The part wanted turns a gear's rotation into the closing stroke of a robot gripper, and must hold its position without power. Take the underside of its lower bearing as zero. Two ball bearings of 5 mm bore reach from 0 to 10 mm. A gear with a 5 mm bore sits from 12.5 to 23.5 mm and is fixed by an M3 set screw at 15.5 mm. A bronze M6 x 1 nut, 11.5 mm long, works below: its top travels from −3.5 mm down to −11 mm. The top of a cross post lies 34.5 mm under zero. The nut loads the screw upward with 80 N when gripping, at most 150 N, and pulls it down when opening. The room is dry and indoors, and 50 grippers are built yearly.

A pitch of 1 mm on M6 has a lead angle of 3.4°, far under the friction angle of bronze on steel, so the grip holds when the current stops.

The thread runs from −26.5 to −3.5 mm. That covers the nut over its whole travel with 4 mm left below, and ends 8 mm short of the cross post. Above it a 4.5 mm relief lets the threading tool run out. This is the thinnest place, and 150 N loads it with 9 MPa.

A 6.8 mm collar meets the lower inner ring and takes the gripping push. A snap ring in a 4.8 mm groove on top of the bearings takes only the opening pull. The bearing seat is a light press fit. Beyond it the shaft is 0.04 mm under size for the gear, with a flat 0.5 mm deep under the set screw.

303 stainless turns cleanly and needs no coating that would spoil thread or seats.

The part in FreeCAD (millimetres):

```python
"""Grip screw. Its lower end stands on z = 0, so the underside of the lower bearing, the brief's zero, lies at z = 26.5.

GRIP_SCREW_Z, CUP_Z, GRIP_BEARING_Z and GRIP_GEAR_Z are heights in the whole robot, where the screw's lower end is at 130.
"""

import FreeCAD as App
import Part
from FreeCAD import Vector

FIT = 0.04  # play of a pilot, taken off the shaft
SHAFT_GRIP = 0.005
LEAD_IN = 0.3
FLAT = 0.5  # depth of the flat for a set screw
GRIP_FACE = 5
GRIP_HUB_H = 6
GRIP_GEAR_Z = 169
B685 = (5, 11, 5)
CUP_Z = 154
GRIP_BEARING_Z = CUP_Z + 2.5
OUTER_CLIP = (6.8, 4.8, 0.5)
GRIP_SCREW_M, GRIP_SCREW_Z, GRIP_COLLAR_D, GRIP_COLLAR_H = 6, 130, 6.8, 1.5


def section(points):
    """Half of a turned piece: corners (diameter, z); a third value chamfers that corner."""
    corners = [Vector(p[0] / 2, 0, p[1]) for p in points]
    outline = []
    for i, p in enumerate(points):
        if len(p) > 2:
            for neighbour in (corners[i - 1], corners[(i + 1) % len(corners)]):
                outline.append(corners[i] + (neighbour - corners[i]).normalize() * p[2])
        else:
            outline.append(corners[i])
    return Part.Face(Part.makePolygon(outline + outline[:1]))


def flat(d, z):
    """The flat for a set screw, on +x of a shaft."""
    return Part.makeBox(d / 2 + FLAT, 2 * d, z[1] - z[0], Vector(d / 2 - FLAT, -d, z[0]))


d, seat, top = B685[0], GRIP_BEARING_Z - GRIP_SCREW_Z, GRIP_GEAR_Z + GRIP_HUB_H + GRIP_FACE - GRIP_SCREW_Z
collar, clip, relief = seat - GRIP_COLLAR_H, seat + 2 * B685[2], GRIP_SCREW_M - 1.5
set_z = GRIP_GEAR_Z + GRIP_HUB_H / 2 - GRIP_SCREW_Z
piece = section([(0, 0), (GRIP_SCREW_M, 0, 0.7), (GRIP_SCREW_M, collar - 2), (relief, collar - 2), (relief, collar), (GRIP_COLLAR_D, collar), (GRIP_COLLAR_D, seat), (d + SHAFT_GRIP, seat),
                 (d + SHAFT_GRIP, clip), (OUTER_CLIP[1], clip), (OUTER_CLIP[1], clip + OUTER_CLIP[2] + 0.1), (d - FIT, clip + OUTER_CLIP[2] + 0.1), (d - FIT, top, LEAD_IN), (0, top)])
piece = piece.revolve(Vector(0, 0, 0), Vector(0, 0, 1), 360)
piece = piece.cut(flat(d, (set_z - 2.5, set_z + 2.5)))

result = piece
Part.show(result)
```
